The last wheel of a toy's gear train must drive its shaft at 50 rpm in both directions, yet slip at 0.08 to 0.1 N m when a child holds the output, again and again and without being reset. A PA6 pinion of twelve teeth, module 0.5, runs 10.5 mm from the shaft's axis and must be reduced 2.5 to 1. The shaft's seat is 6.2 mm across and 4.05 mm long from a shoulder, with 15 flutes 0.3 mm deep whose flanks, seen toward the shoulder, rise at 55 degrees on the clockwise side and 43 on the other; a fixed face stands 4.2 mm from the shoulder and the case wall 8.3 mm from the axis. Everything is greased, and 20,000 wheels are needed a year.

Slipping without loose springs or balls means that the wheel itself must be the spring, and acetal is the moulding plastic for that.

The ratio gives 30 teeth, 15.8 mm over the tips, inside the 8.3 mm wall. The wheel is 4 mm thick. Inside a rim bored to a radius of 5.35 mm, three curved arms carry noses that sit 0.25 mm deep in the flutes. Fifteen flutes divide by three, so all noses drop together.

Each arm spans 64 degrees from root to nose and tapers from 1.2 to 0.8 mm, which spreads the bending along it, and it runs into its pad without a step. The pads centre the wheel on the shaft with 0.05 mm of play all round. A push from an arm's tip helps to lift it, so the nose is steeper on that side and both directions slip alike.

A gate in each pad keeps weld lines out of the arms. The slip torque depends on the grease, so it and the arms' life must be tested.

The model, in build123d:

```python
"""Output wheel, its axis on Z; the face on Z = 0 goes toward the shaft's shoulder."""

import math
from build123d import *

INSIDE_R = 0.3
LEAD_IN = 0.3
STANDING = (Align.CENTER, Align.CENTER, Align.MIN)
MODULE, PRESSURE_ANGLE, BACKLASH, SHIFT = 0.5, 20, 0.08, 0.4
WHEEL_ADDENDUM, PINION_DEDENDUM, STUB_ADDENDUM = 1.2, 1.4, 0.9
PINION_TEETH = 10
OUTPUT_WHEEL = 30
OUTPUT_ZS = (6.25, 10.25)
GATE_DIMPLE_D = 1.8
GATE_DIMPLE = 0.2
CLUTCH_D = 6.2
CLUTCH_PLAY = 0.1
CLUTCH_CATCH = 0.25
CLUTCH_ARMS = 3
CLUTCH_FLANKS = (55, 43)  # toward an arm's tip and toward its root; a push from the tip helps to lift the arm, so that flank is steeper
CLUTCH_NOSE, CLUTCH_ROOM = 0.2, 0.05
ARM_R = (CLUTCH_D + CLUTCH_PLAY) / 2
ARM_ROOT_T, ARM_TIP_T, WHEEL_RIM_R, PAD_CORNER_R = 1.2, 0.8, 5.35, 0.7
ARM_TIP, ARM_ROOT, PAD_FROM, PAD_TO = -8, 64, 70, 98  # degrees from an arm's nose


def polar(radius, angle):
    return Vector(radius, 0).rotate(Axis.Z, angle)


WHEEL_GATES = [polar(WHEEL_RIM_R - GATE_DIMPLE_D / 3, (PAD_FROM + PAD_TO) / 2 + 360 / CLUTCH_ARMS * k) for k in range(CLUTCH_ARMS)]


def gear_outline(teeth, pinion):
    """Involute teeth, one centred on +X. Pinions are shifted outward and wheels as far inward; the smallest are stubbed."""
    shift, addendum, dedendum = (SHIFT, STUB_ADDENDUM if teeth <= PINION_TEETH else 1, PINION_DEDENDUM) if pinion else (-SHIFT, WHEEL_ADDENDUM, 1.25)
    angle, pitch = math.radians(PRESSURE_ANGLE), MODULE * teeth / 2
    base, tip, root = pitch * math.cos(angle), pitch + MODULE * (shift + addendum), pitch + MODULE * (shift - dedendum)
    thickness = MODULE * (math.pi / 2 + 2 * shift * math.tan(angle)) - BACKLASH / 2

    def flank(radius, middle, side):
        at = math.acos(min(1, base / radius))
        return polar(radius, middle + side * math.degrees(thickness / (2 * pitch) + math.tan(angle) - angle - math.tan(at) + at))

    foot, step = root + 0.3 * MODULE, 360 / teeth
    start = max(base, foot)
    with BuildSketch() as outline:
        with BuildLine():
            for k in range(teeth):
                for side in (-1, 1):
                    ThreePointArc([flank(radius, k * step, side) for radius in (start, (start + tip) / 2, tip)])
                    if start > foot:
                        Line(flank(foot, k * step, side), flank(start, k * step, side))
                Line(flank(tip, k * step, -1), flank(tip, k * step, 1))
                ThreePointArc(flank(foot, k * step, 1), polar(root, (k + 0.5) * step), flank(foot, (k + 1) * step, -1))
        make_face()
    return outline.sketch


def clutch_wedge(tip, back):
    """The section of an arm's nose, or of a flute, from one radius out to another."""
    nose = CLUTCH_D / 2 - CLUTCH_CATCH
    steep, shallow = ([(radius, side * (CLUTCH_NOSE / 2 + (radius - nose) / math.tan(math.radians(flank)))) for radius in (tip, back)] for side, flank in zip((-1, 1), CLUTCH_FLANKS))
    return steep + shallow[::-1]


def clutch_arm():
    """A pad that centres the wheel on the shaft, and the curved arm that springs from it without a step, its nose on +X."""
    root, tip = ARM_R + ARM_ROOT_T, ARM_R + ARM_TIP_T
    rim = WHEEL_RIM_R + INSIDE_R
    with BuildSketch() as arm:
        with BuildLine():
            ThreePointArc(polar(ARM_R, ARM_TIP), polar(ARM_R, ARM_ROOT), polar(ARM_R, PAD_TO))
            Line(polar(ARM_R, PAD_TO), polar(rim, PAD_TO))
            ThreePointArc(polar(rim, PAD_TO), polar(rim, PAD_FROM), polar(rim, ARM_ROOT))
            Line(polar(rim, ARM_ROOT), polar(WHEEL_RIM_R, ARM_ROOT))
            SagittaArc(polar(WHEEL_RIM_R, ARM_ROOT), polar(root, ARM_ROOT), (root - WHEEL_RIM_R) / 2)
            ThreePointArc(polar(root, ARM_ROOT), polar((root + tip) / 2, (ARM_ROOT + ARM_TIP) / 2), polar(tip, ARM_TIP))
            Line(polar(tip, ARM_TIP), polar(ARM_R, ARM_TIP))
        make_face()
        Polygon(*clutch_wedge(CLUTCH_D / 2 - CLUTCH_CATCH, ARM_R), align=None)
    return arm.sketch


teeth, arm = gear_outline(OUTPUT_WHEEL, False), clutch_arm()
with BuildPart() as wheel:
    with BuildSketch() as section:
        add(teeth)
        Circle(WHEEL_RIM_R, mode=Mode.SUBTRACT)
        with PolarLocations(0, CLUTCH_ARMS):
            add(arm)
        fillet([section.vertices().sort_by_distance(polar(WHEEL_RIM_R, PAD_TO + 360 / CLUTCH_ARMS * k))[0] for k in range(CLUTCH_ARMS)], PAD_CORNER_R)
    extrude(amount=OUTPUT_ZS[1] - OUTPUT_ZS[0])
    # Lead-in under the noses
    with Locations((0, 0, LEAD_IN / 2)):
        Cone(CLUTCH_D / 2 - CLUTCH_ROOM, CLUTCH_D / 2 - CLUTCH_ROOM - LEAD_IN, LEAD_IN, mode=Mode.SUBTRACT)
    with Locations(WHEEL_GATES):
        Cylinder(GATE_DIMPLE_D / 2, GATE_DIMPLE, align=STANDING, mode=Mode.SUBTRACT)

result = wheel.part
```
